- Guides a cable bundle into the tail of a drone's arm, which swings down 90° by hand for transport.
- Datum: arm axis, x outward from the pivot, z up. The pivot lies at x = 0, z = −8.
- The arm's tail face is at x = −9 and 26 mm wide. A 19 mm cable bore enters it at z = 6.5; a rubber plug fills that bore from x = 8 on.
- Six leads form a bundle 12.2 mm across, centred at z = 7.5. With the arm open they run straight in from behind; folded, they bend 90° round the lower edge of the bore.
- The 3.4 mm power leads may bend no tighter than 11.5 mm at their centres.
- The tail moves between cheeks 26.1 mm apart, under a plate 31 mm above the pivot.
- Wet, outdoors; 480 a year.

The bend limit sets the shape. A groove floor of 10 mm radius puts the centre of a 3.4 mm lead at 11.7 mm, just over the 11.5 mm allowed. The groove is 14 mm across, so the 12.2 mm bundle lies in it loosely, and it curves down from the bore, the side on which the folded leads bear.

A 4 mm flange sits on the tail face and carries the groove down to z = −9.5. At 22 mm wide it stays 2 mm inside the cheeks on each side. Its highest point passes 28.6 mm from the pivot, below the plate at 31 mm. An 18.8 mm spigot, 6 mm long, centres it in the 19 mm bore, where it is glued, well short of the rubber plug.

A doubly curved groove is awkward to mill, and the load is only cable pull. It is printed in ASA with its mouth up, standing on the spigot's end, in fine layers for a smooth groove; the flange's flat back needs support. Mouth down, the groove's floor would start level with the bed and sag where the leads rub.

The part in CadQuery (millimetres):

```python
"""Cable saddle. In the arm's own axes; it is glued in with its flanks parallel to those of the arm's tail.

As the arm folds, the harness wraps round its groove, whose floor has HARNESS_R; the seal behind holds the leads still."""

import cadquery as cq

PRINT_PLAY = 0.2                    # off a printed spigot that is glued in
HARNESS_R = 10                      # of the groove's floor: the 3.4 leads bend no tighter than 3.4 diameters
ROOT_TAIL = -9
ROOT_WAY_D, ROOT_WAY_Z = 19, 6.5
SADDLE_BORE, SADDLE_Z, SADDLE_T, SADDLE_W = 14, 7.5, 4, 22

face, crest, low = ROOT_TAIL - SADDLE_T, ROOT_TAIL - SADDLE_T + HARNESS_R, SADDLE_Z - SADDLE_BORE / 2 - HARNESS_R

flange = (
    cq.Workplane("YZ", origin=(face, 0, 0))
    .moveTo(-SADDLE_W / 2, ROOT_WAY_Z)
    .threePointArc((0, ROOT_WAY_Z + SADDLE_W / 2), (SADDLE_W / 2, ROOT_WAY_Z))
    .lineTo(SADDLE_W / 2, low)
    .lineTo(-SADDLE_W / 2, low)
    .close()
    .extrude(SADDLE_T)
    .edges("|X").edges("<Z").fillet(2)
)
spigot = (
    cq.Workplane("YZ", origin=(ROOT_TAIL, 0, ROOT_WAY_Z))
    .circle((ROOT_WAY_D - PRINT_PLAY) / 2)
    .extrude(crest - ROOT_TAIL)
)
groove = (
    cq.Workplane("YZ", origin=(crest, 0, low))
    .moveTo(0, SADDLE_Z - low)
    .circle(SADDLE_BORE / 2)
    .revolve(120, (0, 0, 0), (-1, 0, 0))
)
bore = (
    cq.Workplane("YZ", origin=(face, 0, SADDLE_Z + PRINT_PLAY / 2))
    .circle((SADDLE_BORE + PRINT_PLAY) / 2)
    .extrude(HARNESS_R)
)

result = flange.union(spigot).cut(groove).cut(bore)
```
